This part joins three large and three small vacuum lines in one cavity and carries them on a frame; 60 are needed a year, at most 140 mm high, 90 mm deep and 1.9 kg. From the centre of its base, it meets four M6 screws on 114.3 mm (left to right) by 50.8 mm, KF40 ports (recess 41.2 x 2.5 mm) facing front at 67.5 mm up and back and right at 80 mm up, the right sealing face 37.9 mm out, each under a 75 mm clamp with six 10-32 screws on a 62 mm circle entering 8.5 mm, and 1/4 NPT fittings on the left, one central at 80 mm up and two at 45 mm up, 15.9 mm either side. Large paths must pass a 34 mm ball and small ones be 4.5 mm clear, under vacuum, with bakes to 120 °C and 100 N down at 164 mm to the right.

The mass limit picks the metal. About 620 cm³ remains after boring, which is 1.67 kg in aluminium 6061-T6 and nearly 5 kg in steel. I mill it from plate, since a casting could leak through its pores.

A 76.2 mm square column backs the 75 mm clamps, and feet 9.5 mm thick with R10 roots take the frame screws. The front and back axes differ by 12.5 mm in height. Bores of 40 mm, each 58.5 mm deep, overlap for 40.8 mm, so the ball can step across. Going deeper would eat the 2.5 mm of metal left beyond the clamp screws' holes, which are drilled 14.5 mm and tapped 12 mm.

The upper small port breaks into the end of the right-hand bore. At 45 mm up, a level 5 mm drilling would only graze the front bore, whose underside is at 47.5 mm. The two lower ports therefore get 5 mm passages that rise at 20° into it. Each sealing land is sunk 0.2 mm, so it can be faced about its own axis.

CAD program (FreeCAD, mm):

```python
"""Block."""

import FreeCAD as App
import Part
from FreeCAD import Vector
from math import radians, tan

WIDTH, HEIGHT, SPAN = 76.2, 127, 127
FOOT_T, FOOT_R = 9.5, 10
FOOT_HOLE, FOOT_PITCH = 7.1, (114.3, 50.8)
FACET = 12.7  # along each edge of the four top corners
MAIN_Z, FRONT_Z = 80, 67.5
LOW_Z, LOW_Y = 45, 15.9
BORE_D, BORE_DEPTH = 40, 58.5  # the three crossing bores
LAND_D, LAND_DEPTH = 55.5, 0.2
VALVE_SPOT, LOW_SPOT = 30, 22
VALVE_DRILLING, LOW_DRILLING = 20, 15  # depths of the core holes
PASSAGE_D, PASSAGE_L, PASSAGE_RISE = 5, 15, 20  # from each lower core hole up into the front bore
DRILL_POINT = tan(radians(20)) / 2  # length of a 140 degree point, in diameters
KF_RECESS, KF_RECESS_DEPTH = 41.2, 2.5
BOLT_CIRCLE, BOLTS = 62, 6
SCREW_D = 4.83
SCREW_CORE = 4.05
SCREW_SINK = 6.4
SCREW_TAPPED = 12
SCREW_DRILLED = 14.5
PIPE_D = 13.25
PIPE_CORE, PIPE_TAPPED = 11.1, 11.7  # tap drill, and the taper tap's length from its tip to its gauge plane


def plane(origin, x_dir, z_dir):
    x_dir, z_dir = Vector(*x_dir), Vector(*z_dir)
    return App.Placement(Vector(*origin), App.Rotation(x_dir, z_dir.cross(x_dir), z_dir, "ZXY"))


FRONT = plane((0, -WIDTH / 2, FRONT_Z), (0, 0, 1), (0, -1, 0))
BACK = plane((0, WIDTH / 2, MAIN_Z), (1, 0, 0), (0, 1, 0))
SIDE = plane((WIDTH / 2, 0, MAIN_Z), (0, 0, 1), (1, 0, 0))
VALVE_PORT, CONNECTOR_PORT, ELBOW_PORT = (
    plane((-WIDTH / 2, y, z), (0, 0, 1), (-1, 0, 0)) for y, z in ((0, MAIN_Z), (LOW_Y, LOW_Z), (-LOW_Y, LOW_Z)))
SMALL_PORTS = [(VALVE_PORT, VALVE_SPOT, VALVE_DRILLING),
               (CONNECTOR_PORT, LOW_SPOT, LOW_DRILLING),
               (ELBOW_PORT, LOW_SPOT, LOW_DRILLING)]
PASSAGES = [port * App.Placement(Vector(PIPE_CORE / 4, 0, -LOW_DRILLING - DRILL_POINT * PIPE_CORE / 2),
                                 App.Rotation(Vector(0, 1, 0), -PASSAGE_RISE))
            for port in (CONNECTOR_PORT, ELBOW_PORT)]


def turned(*outline):
    points = [Vector(x, 0, z) for x, z in outline]
    face = Part.Face(Part.makePolygon(points + points[:1]))
    return face.revolve(Vector(0, 0, 0), Vector(0, 0, 1), 360)


def drilling(d, depth):
    return turned((0, 0), (d / 2, 0), (d / 2, -depth), (0, -depth - DRILL_POINT * d))


def hole(d, depth):
    return Part.makeCylinder(d / 2, depth, Vector(0, 0, 0), Vector(0, 0, -1))


def cut_at(shape, placement, tool):
    return shape.cut(tool.transformed(placement.toMatrix()))


block = Part.makeBox(WIDTH, WIDTH, HEIGHT, Vector(-WIDTH / 2, -WIDTH / 2, 0))

# feet
feet = Part.makeBox(SPAN, WIDTH, FOOT_T, Vector(-SPAN / 2, -WIDTH / 2, 0))
block = block.fuse(feet).removeSplitter()
inner_edges = [e for e in block.Edges
               if abs(abs(e.CenterOfMass.x) - WIDTH / 2) < 1e-3 and abs(e.CenterOfMass.z - FOOT_T) < 1e-3]
block = block.makeFillet(FOOT_R, inner_edges)
for x in (-1, 1):
    for y in (-1, 1):
        block = block.cut(Part.makeCylinder(FOOT_HOLE / 2, FOOT_T,
                                            Vector(x * FOOT_PITCH[0] / 2, y * FOOT_PITCH[1] / 2, 0)))

# corner facets
for x in (-1, 1):
    for y in (-1, 1):
        corner = Vector(x * WIDTH / 2, y * WIDTH / 2, HEIGHT)
        points = [corner + Vector(x * a, y * b, c) * FACET for a, b, c in ((-3, 1, 1), (1, -3, 1), (1, 1, -3))]
        facet = Part.Face(Part.makePolygon(points + points[:1]))
        block = block.cut(facet.extrude(Vector(x, y, 1) * FACET))

# KF40 bulkhead ports
sink_depth = (SCREW_SINK - SCREW_D) / 2
screw = turned((0, 0), (SCREW_SINK / 2, 0), (SCREW_D / 2, -sink_depth), (SCREW_D / 2, -SCREW_TAPPED),
               (SCREW_CORE / 2, -SCREW_TAPPED), (SCREW_CORE / 2, -SCREW_DRILLED),
               (0, -SCREW_DRILLED - DRILL_POINT * SCREW_CORE))
screw = screw.translated(Vector(BOLT_CIRCLE / 2, 0, 0))
for port in (FRONT, BACK, SIDE):
    block = cut_at(block, port, hole(LAND_D, LAND_DEPTH))
    block = cut_at(block, port, hole(KF_RECESS, LAND_DEPTH + KF_RECESS_DEPTH))
    for i in range(BOLTS):
        turn = App.Placement(Vector(0, 0, 0), App.Rotation(Vector(0, 0, 1), i * 360 / BOLTS))
        block = cut_at(block, port * turn, screw)

# cavity
for port in (FRONT, BACK, SIDE):
    block = cut_at(block, port, hole(BORE_D, BORE_DEPTH))

# 1/4 NPT ports
for port, spot, depth in SMALL_PORTS:
    block = cut_at(block, port, hole(spot, LAND_DEPTH))
    block = cut_at(block, port, drilling(PIPE_CORE, depth))
    block = cut_at(block, port, hole(PIPE_D, LAND_DEPTH + PIPE_TAPPED))

passage = drilling(PASSAGE_D, PASSAGE_L + PASSAGE_D / 2).translated(Vector(0, 0, PASSAGE_D / 2))
for placement in PASSAGES:
    block = cut_at(block, placement, passage)

result = block.removeSplitter()
Part.show(result)
```
